Job: joins the two girders of a machine bed and seats them on a cross tie, so that the bed can be aligned and then fixed for good.

From the strap's centre, the girders stand on it at x ±285, each 100 wide. The tie below is at least 150 wide (y), with M12 threads at x ±362, y ±35, and room for one 12 mm dowel at x 362, y 0. The tie's wall is 12 thick. Bed positions may be off by 1 mm in any direction before alignment.

The bed presses down with 5.7 kN at most. The table's drive pushes the bed lengthwise with up to 6.5 kN, shared by four straps. Screw heads are 18 across and must be reachable beside the girder. Make 192 a year.

The strap lies flat on the tie, so the weight only squeezes it. What counts is screw access and room to align. I make it 770 × 120 × 15 in S235, laser cut. The screws stand 27 outside the girder's face, which leaves 18 beside the heads, and 23 to the end of the plate. At 120 wide it stays 15 inside the edges of the narrowest tie.

The screw holes are 14.5, which lets the bed move 1.25 each way on M12 screws. Once it is straight, the single 12 mm hole is drilled and reamed through into the tie for the dowel, which then keeps the place while the screws clamp. With 15 of plate, an M12 × 30 reaches right through the tie's wall. The corners are rounded to 10 and the outline is broken, as hands reach in here.

The model, in CadQuery:

```python
"""Bed strap."""

import cadquery as cq


def grid(xs, ys):
    return [(x, y) for x in xs for y in ys]


def both(v, about=0):
    return (about - v, about + v)


CLEAR = {3: 3.4, 5: 5.5, 6: 6.6, 8: 9, 10: 11, 12: 13.5, 16: 17.5, 20: 22}  # ISO 273, medium
EDGE_BREAK = 0.5  # on cut edges that a hand meets
STRAP_T, STRAP_X = 15, 362
STRAP_BOLTS = grid(both(STRAP_X), both(35))
STRAP_DOWEL = [(STRAP_X, 0)]

result = (
    cq.Workplane("XY")
    .box(770, 120, STRAP_T, centered=(True, True, False))
    .edges("|Z")
    .fillet(10)
    .faces("|Z")
    .edges()
    .chamfer(EDGE_BREAK)
    .faces(">Z")
    .workplane(origin=(0, 0, STRAP_T))
    .pushPoints(STRAP_BOLTS)
    .hole(CLEAR[12] + 1)
    .faces(">Z")
    .workplane(origin=(0, 0, STRAP_T))
    .pushPoints(STRAP_DOWEL)
    .hole(12)
)
```
